- Carries and guards the camera on top of a small quadcopter's electronics.
- Datum: the part's underside, midway between the side screws; nose toward −y, sizes in mm.
- Stands on rubber posts round three M2 screws at (±18.03, 0) and (0, −18.03), with 4 mm nuts above.
- Camera: board 14 × 14 × 0.8 with corners cut by 2.4; in front of it a holder 10.6 square and 2.3 deep. The M7 lens screws in from the front and has a head 10 across. An O-ring, 7 × 1.5, goes under the head.
- View: 10 to 15° upward.
- A circuit board lies 2.5 below. A cable plug on it runs along x = 8.3 from y = −9.9 to −5.6 and rises to 0.1 below the datum. A socket, 7 × 2.8, centred on (−12.4, −4.1) with its length at −45° to x, reaches under the leg at −x and rises to 0.7 below the datum. Nothing may touch as the rubber gives.
- A 1.13 antenna cable rises behind the camera.
- Knock: 40 N straight onto the lens.
- 200 a year.

Lens and holder clamp the mount's 1.1 face between them, so the material must be firm: PA12, powder printed on its base without supports or tooling.

The camera enters from behind, into a 14.3 pocket tilted 12°. Beside its board the 14.8 box would keep only 0.25 of wall, so the sides are open there. The windows' R2 corners brace the face against the roof and the wider cheeks below.

A 40 N knock lifts the front foot with about 20 N. At 1.3 thick the foot sees 37 MPa, against 48 for the nylon. Ribs stiffen all three legs, and the front one props the collar.

The collar, 10.3 inside, guards the lens from the side with 0.15 of play all round. Its five holes leave webs of about 1. A 0.6 relief under the base clears the cable plug by 0.7. Three slots pierce the roof, and the antenna uses one, with 1.6 open behind the camera's board.

The model, in FreeCAD:

```python
"""Camera mount."""

import math
import FreeCAD as App
import Part
from FreeCAD import Vector

X, Y, Z = Vector(1, 0, 0), Vector(0, 1, 0), Vector(0, 0, 1)

STACK_PITCH = 25.5  # whoop board pattern, M2, turned 45 degrees
STACK_R = STACK_PITCH / math.sqrt(2)
STACK_HOLE = 2.2
BOARD_T = 1
BLACK_ABOVE = 2.5
SWAY = 0.7  # free between this part and all that stands on the circuit board below, so that it rests on rubber only
BOARD_TURN = App.Placement(Vector(), App.Rotation(Z, -45))
VIDEO_COAX_AT = (12, -0.2, 135)
COAX_H = 2.4
COAX_TAIL = 3
TILT = 12
FOOT_R, FOOT_T, BASE_RISE, BASE_BACK, BASE_FLAT_R = 2.1, 1.3, 0.7, 3, 5
BASE_HOLE_D, BASE_HOLE_AT = 3, (3.1, -7.2)
LENS_Y, LENS_Z = -3.1, 9.7  # where the optical axis leaves the box's face
BOX_W, BOX_TOP, BOX_DEPTH, BOX_EDGE, FACE_T = 14.8, 8.1, 7, 0.6, 1.1
CHEEK_W, CHEEK_TOP, SIDE_WINDOW_TOP, SIDE_WINDOW_R = 16.4, -3.2, 5.3, 2
COLLAR_D, COLLAR_L, COLLAR_BLEND = 12.2, 4.6, 0.6
COLLAR_HOLE, COLLAR_HOLE_FLARE, COLLAR_HOLE_AT, COLLAR_HOLE_STEP = (3.2, 2.2), 1.3, 1.6, 50  # narrower inside, for webs of 1
ROOF_SLOT, ROOF_SLOT_R, ROOF_SLOT_PITCH, ROOF_SLOT_AT = (3.4, 3.4), 1.1, 4.5, 4.1  # 1.6 is open behind the camera's board, for the antenna
FACE_HOLES = [(5.1, 6, 1.8), (5.1, -5.5, 2.6)]  # x, height from the optical axis, diameter
RIB_END, RIB_TOE, RIB_CREST = 15.6, 2.2, 1.2
SIDE_RIB_H, NOSE_RIB_H, NOSE_RIB_KNEE = 5.7, 4.9, 6.8  # the nose rib props the collar
PLUG_RELIEF = (5.5, 3)  # in the base's underside, over the coaxial plug's tail
PRINT_PLAY = 0.3
CAMERA_W = 14
CAMERA_CORNER = 2.4
CAMERA_BOARD_AT = 3.4
HOLDER_W = 10.6
LENS_D = 10
LENS_THREAD = 7


def on_board(board, place, z=BOARD_T):
    return board * App.Placement(Vector(place[0], place[1], z), App.Rotation(Z, place[2]))


# x across, y up the box's face, z forward along the optical axis
CAMERA_PLANE = App.Placement(Vector(0, LENS_Y, LENS_Z), App.Rotation(X, 90 - TILT))


def on_camera(shape):
    return shape.transformed(CAMERA_PLANE.toMatrix())


def line(a, b):
    return Part.LineSegment(a, b).toShape()


def arc(a, b, c):
    return Part.Arc(a, b, c).toShape()


def round_along(box, axis, radius):
    """Round the box's four edges that run along the axis."""
    return box.makeFillet(radius, [e for e in box.Edges
                                   if abs((e.Vertexes[1].Point - e.Vertexes[0].Point).dot(axis)) > 1e-6])


def camera_outline(width, z):
    far, near = width / 2, width / 2 - CAMERA_CORNER
    corners = [(far, -near), (far, near), (near, far), (-near, far),
               (-far, near), (-far, -near), (-near, -far), (near, -far)]
    points = [Vector(x, y, z) for x, y in corners]
    return Part.Face(Part.makePolygon(points + points[:1]))


def rib_section(at, wide, high):
    """Section at x = at of a rib that runs along x."""
    r = RIB_CREST / 2
    turn = math.atan2(wide / 2 - r, high - FOOT_T / 2)  # flank from the vertical
    y = r - r * math.tan((math.pi / 2 - turn) / 2)
    z = high - r

    def on_round(side, angle):
        return Vector(at, side * (y + r * math.cos(angle)), z + r * math.sin(angle))

    low, middle, top = turn, (turn + math.pi / 2) / 2, math.pi / 2
    left, right = Vector(at, -wide / 2, FOOT_T / 2), Vector(at, wide / 2, FOOT_T / 2)
    return Part.Wire([
        line(left, right),
        line(right, on_round(1, low)),
        arc(on_round(1, low), on_round(1, middle), on_round(1, top)),
        line(on_round(1, top), on_round(-1, top)),
        arc(on_round(-1, top), on_round(-1, middle), on_round(-1, low)),
        line(on_round(-1, low), left),
    ])


def collar_slot(y, length, width):
    r, a = width / 2, (length - width) / 2
    low, mid, high = COLLAR_HOLE_AT - r, COLLAR_HOLE_AT, COLLAR_HOLE_AT + r
    return Part.Wire([
        line(Vector(-a, y, low), Vector(a, y, low)),
        arc(Vector(a, y, low), Vector(a + r, y, mid), Vector(a, y, high)),
        line(Vector(a, y, high), Vector(-a, y, high)),
        arc(Vector(-a, y, high), Vector(-a - r, y, mid), Vector(-a, y, low)),
    ])


# three-pointed base, thickest in the middle
c45 = math.sqrt(0.5)
flank_r = STACK_R - FOOT_R
half = [
    arc(Vector(0, -STACK_R - FOOT_R, 0), Vector(FOOT_R * c45, -STACK_R - FOOT_R * c45, 0), Vector(FOOT_R, -STACK_R, 0)),
    arc(Vector(FOOT_R, -STACK_R, 0), Vector(STACK_R - flank_r * c45, -STACK_R + flank_r * c45, 0), Vector(STACK_R, -FOOT_R, 0)),
    arc(Vector(STACK_R, -FOOT_R, 0), Vector(STACK_R + FOOT_R, 0, 0), Vector(STACK_R, FOOT_R, 0)),
    line(Vector(STACK_R, FOOT_R, 0), Vector(CHEEK_W / 2, BASE_BACK, 0)),
    line(Vector(CHEEK_W / 2, BASE_BACK, 0), Vector(0, BASE_BACK, 0)),
]
outline = Part.Wire(half + [e.mirror(Vector(), X) for e in reversed(half)])
mount = Part.Face(outline).extrude(Vector(0, 0, FOOT_T + BASE_RISE))
crown = Part.Face(Part.makePolygon([Vector(x, 0, z) for x, z in (
    (0, 0), (2 * STACK_R, 0), (2 * STACK_R, FOOT_T), (RIB_END, FOOT_T),
    (BASE_FLAT_R, FOOT_T + BASE_RISE), (0, FOOT_T + BASE_RISE), (0, 0))]))
mount = mount.common(crown.revolve(Vector(), Z, 360)).removeSplitter()

# box and its lower cheeks
box = Part.makeBox(BOX_W, 3 * BOX_TOP, BOX_DEPTH, Vector(-BOX_W / 2, -2 * BOX_TOP, -BOX_DEPTH))
box = box.makeFillet(BOX_EDGE, box.Edges)
cheeks = Part.makeBox(CHEEK_W, 2 * BOX_TOP, BOX_DEPTH,
                      Vector(-CHEEK_W / 2, CHEEK_TOP - 2 * BOX_TOP, -BOX_DEPTH - BOX_EDGE / 2))
cheeks = cheeks.makeFillet(BOX_EDGE, cheeks.Edges)
above = Part.makeBox(4 * STACK_R, 4 * STACK_R, 4 * STACK_R, Vector(-2 * STACK_R, -2 * STACK_R, 0))
box = on_camera(box.fuse(cheeks).removeSplitter()).common(above)
mount = mount.fuse(box).removeSplitter()

# round-backed ribs down the three legs
side_rib = Part.makeLoft([
    rib_section(BOX_W / 2, 2 * BASE_BACK - 0.4, SIDE_RIB_H),
    rib_section(RIB_END, 2 * FOOT_R - 0.8, RIB_TOE),
], True, True)
nose_rib = Part.makeLoft([
    rib_section(BOX_W / 4, 4 * RIB_CREST, NOSE_RIB_H - RIB_CREST / 2),
    rib_section(NOSE_RIB_KNEE, 4 * RIB_CREST, NOSE_RIB_H),
    rib_section(RIB_END, 2 * FOOT_R - 0.8, RIB_TOE),
], True, True)
for rib in (side_rib, side_rib.rotated(Vector(), Z, 180), nose_rib.rotated(Vector(), Z, -90)):
    mount = mount.fuse(rib).removeSplitter()

# pierced collar, clear of the lens that it guards
bore, outside = (LENS_D + PRINT_PLAY) / 2, COLLAR_D / 2
rim = BOX_EDGE / 2
foot = COLLAR_BLEND * (1 - c45)
bevel = rim * (1 - c45)
wall = Part.Wire([
    line(Vector(bore, 0, 0), Vector(outside + COLLAR_BLEND, 0, 0)),
    arc(Vector(outside + COLLAR_BLEND, 0, 0), Vector(outside + foot, 0, foot), Vector(outside, 0, COLLAR_BLEND)),
    line(Vector(outside, 0, COLLAR_BLEND), Vector(outside, 0, COLLAR_L - rim)),
    arc(Vector(outside, 0, COLLAR_L - rim), Vector(outside - bevel, 0, COLLAR_L - bevel), Vector(outside - rim, 0, COLLAR_L)),
    line(Vector(outside - rim, 0, COLLAR_L), Vector(bore + rim, 0, COLLAR_L)),
    arc(Vector(bore + rim, 0, COLLAR_L), Vector(bore + bevel, 0, COLLAR_L - bevel), Vector(bore, 0, COLLAR_L - rim)),
    line(Vector(bore, 0, COLLAR_L - rim), Vector(bore, 0, 0)),
])
collar = Part.Face(wall).revolve(Vector(), Z, 360)
hole = Part.makeLoft([
    collar_slot(r, *(flare * size for size in COLLAR_HOLE))
    for r, flare in ((bore - COLLAR_BLEND, 1), (outside + COLLAR_BLEND, COLLAR_HOLE_FLARE))
], True, True)
for k in range(-2, 3):
    collar = collar.cut(hole.rotated(Vector(), Z, k * COLLAR_HOLE_STEP))
mount = mount.fuse(on_camera(collar)).removeSplitter()
mount = mount.cut(on_camera(Part.makeCylinder((LENS_THREAD + PRINT_PLAY) / 2, FACE_T, Vector(0, 0, -FACE_T))))

# pocket for the camera, open to the back; ahead of the board it narrows to the lens holder
step = CAMERA_BOARD_AT - PRINT_PLAY
pocket = camera_outline(CAMERA_W + PRINT_PLAY, -step)
mount = mount.cut(on_camera(pocket.extrude(Vector(0, 0, -2 * BOX_DEPTH))))
holder_w = HOLDER_W + 2 * PRINT_PLAY
holder = pocket.extrude(Vector(0, 0, step - FACE_T)).common(
    Part.makeBox(holder_w, 2 * BOX_TOP, step - FACE_T, Vector(-holder_w / 2, -BOX_TOP, -step)))
mount = mount.cut(on_camera(holder))

# side windows; their round corners brace the face against the cheeks and the roof
window = Part.makeBox(2 * CHEEK_W, SIDE_WINDOW_TOP - CHEEK_TOP, 2 * BOX_DEPTH,
                      Vector(-CHEEK_W, CHEEK_TOP, -FACE_T - 2 * BOX_DEPTH))
mount = mount.cut(on_camera(round_along(window, X, SIDE_WINDOW_R)))

for x, y, d in FACE_HOLES:
    for side in (1, -1):
        mount = mount.cut(on_camera(Part.makeCylinder(d / 2, step, Vector(side * x, y, -step))))

slot_depth = BOX_TOP + CAMERA_CORNER - CAMERA_W / 2
for k in (-1, 0, 1):
    slot = Part.makeBox(ROOF_SLOT[0], slot_depth, ROOF_SLOT[1],
                        Vector(k * ROOF_SLOT_PITCH - ROOF_SLOT[0] / 2, BOX_TOP - slot_depth, -ROOF_SLOT_AT - ROOF_SLOT[1] / 2))
    mount = mount.cut(on_camera(round_along(slot, Y, ROOF_SLOT_R)))

for x, y, d in (
    (BASE_HOLE_AT[0], BASE_HOLE_AT[1], BASE_HOLE_D),
    (-BASE_HOLE_AT[0], BASE_HOLE_AT[1], BASE_HOLE_D),
    (-STACK_R, 0, STACK_HOLE),
    (0, -STACK_R, STACK_HOLE),
    (STACK_R, 0, STACK_HOLE),
):
    mount = mount.cut(Part.makeCylinder(d / 2, FOOT_T + BASE_RISE, Vector(x, y, 0)))

relief = Part.makeBox(PLUG_RELIEF[0], PLUG_RELIEF[1], COAX_H + SWAY - BLACK_ABOVE,
                      Vector(COAX_TAIL + 1 - PLUG_RELIEF[0] / 2, -PLUG_RELIEF[1] / 2, 0))
relief = round_along(relief, Z, 1)
mount = mount.cut(relief.transformed(on_board(BOARD_TURN, VIDEO_COAX_AT, 0).toMatrix()))

result = mount.removeSplitter()
Part.show(result)
```
